On the right side of a delivery robot the outer cover rises to 90 mm above the floor, and the gap ahead of the drive wheel must be closed so that nobody looks or reaches into the chassis. Measured from midway between the wheels, with y pointing back, the cover's inner face is at x = -221, the tyre's front at y = -75, and the floor plate's edge at x = -218 with its top 38 mm up. The cover's rim climbs at 45° from 43 mm above the floor at y = -212, and rounds off into the full 90 mm by y = -153; the plate's front corner is rounded with a radius of 60 mm from y = -174 forward. Two M4 threads wait in the plate at (-206, -90) and (-206, -120); a castor bracket covers the plate from y = -134 forward, out to x = -215, and a 20 mm post stands at (-180, -100). It meets only knocks from shoes and cleaning tools, and 200 are made a year.

Shoes will hit it, and it needs no strength beyond that: 1.5 mm mild steel, laser cut, bent once and powder coated black so that it recedes behind the cover.

The wall stands flush with the plate's edge, 96 mm long from y = -80 to -176. This leaves 5 mm to the tyre. Its top is 100 mm above the floor, 10 mm higher than the cover's rim in front of it, so no slit shows along the wall.

Ahead of the wall the gap is not closed. At y = -176 the sloping rim is still 79 mm above the floor, which leaves a triangle 36 mm long and up to 41 mm high over the plate, enough for fingers. Before the skirt is made, its wall must run on to y = -212, with a second bend that follows the plate's 60 mm corner; there its lower edge must lie 5 mm above the plate, to pass over the castor bracket's 4 mm foot.

The foot is bent inward, where the screws are out of sight. It is 50 mm long and ends 4 mm short of the castor bracket; at 19 mm deep it also stays clear of the post. Two 4.5 mm holes fix it.

Beyond the foot the wall's lower edge lies 3.5 mm above the plate.

CAD program (build123d, mm):

```python
"""Right skirt. x and y count from midway between the wheels, z from the floor plate's top, 38 mm above the floor."""

from build123d import *

SIDES = (1, -1)  # left, right
CLEAR = {3: 3.4, 4: 4.5, 5: 5.5, 6: 6.6, 8: 9}
PLATE_Z, PLATE_T = 32, 6
FLOOR = PLATE_Z + PLATE_T
PLATE_HALF = 218
SKIRT_T, SKIRT_TOP, SKIRT_FOOT, SKIRT_GAP, SKIRT_INSET = 1.5, 100, 19, 3.5, 12
SKIRT_START = 80
SKIRT_END = 176
SKIRT_TAB = 50
SKIRT_SCREW_YS = (90, 120)


def bent(points, t, r=None):
    """The section of a bent sheet along its middle line, with inner radius r."""
    r, line = r or t, [Vector(*p) for p in points]
    ways = [(b - a).normalized() for a, b in zip(line, line[1:])]
    sides, corners = ([], []), []
    for p, a, b in zip(line, [ways[0], *ways], [*ways, ways[-1]]):
        out = Vector(-a.Y - b.Y, a.X + b.X) / (1 + a.dot(b)) * (t / 2)
        for side, sign in zip(sides, SIDES):
            side.append(p + out * sign)
            if (a - b).length > 1e-9:
                corners.append((side[-1], r if sign * a.cross(b).Z > 0 else r + t))
    with BuildSketch() as section:
        Polygon(*sides[1], *sides[0][::-1], align=None)
        for corner, radius in corners:
            fillet(section.vertices().sort_by_distance(corner)[0], radius)
    return section.sketch


def outline(corners):
    """A polygon through (x, y) or (x, y, radius) corners, counterclockwise."""
    with BuildSketch() as shape:
        Polygon(*[c[:2] for c in corners], align=None)
        for x, y, radius in (c for c in corners if len(c) > 2):
            fillet(shape.vertices().sort_by_distance((x, y, 0))[0], radius)
    return shape.sketch


def skirt_tab(wall, way):
    """The section of a foot that is bent in from a wall whose outer face lies at way * wall."""
    middle = way * (wall - SKIRT_T / 2)
    return bent([(way * (wall - SKIRT_FOOT), SKIRT_T / 2), (middle, SKIRT_T / 2), (middle, SKIRT_GAP + 5)], SKIRT_T)


def make_left_skirt():
    with BuildPart() as skirt:
        with BuildSketch(Plane.YZ.offset(PLATE_HALF - SKIRT_T / 2)):
            add(outline([(-SKIRT_END, SKIRT_GAP, 3), (-SKIRT_START, SKIRT_GAP), (-SKIRT_START, SKIRT_TOP - FLOOR, 3), (-SKIRT_END, SKIRT_TOP - FLOOR, 3)]))
        extrude(amount=SKIRT_T / 2, both=True)
        extrude(Plane.XZ.offset(SKIRT_START) * skirt_tab(PLATE_HALF, 1), SKIRT_TAB)
        with Locations(*[(PLATE_HALF - SKIRT_INSET, -y) for y in SKIRT_SCREW_YS]):
            Hole(CLEAR[4] / 2, 2 * SKIRT_T)
    return skirt.part


result = mirror(make_left_skirt(), Plane.YZ)
```
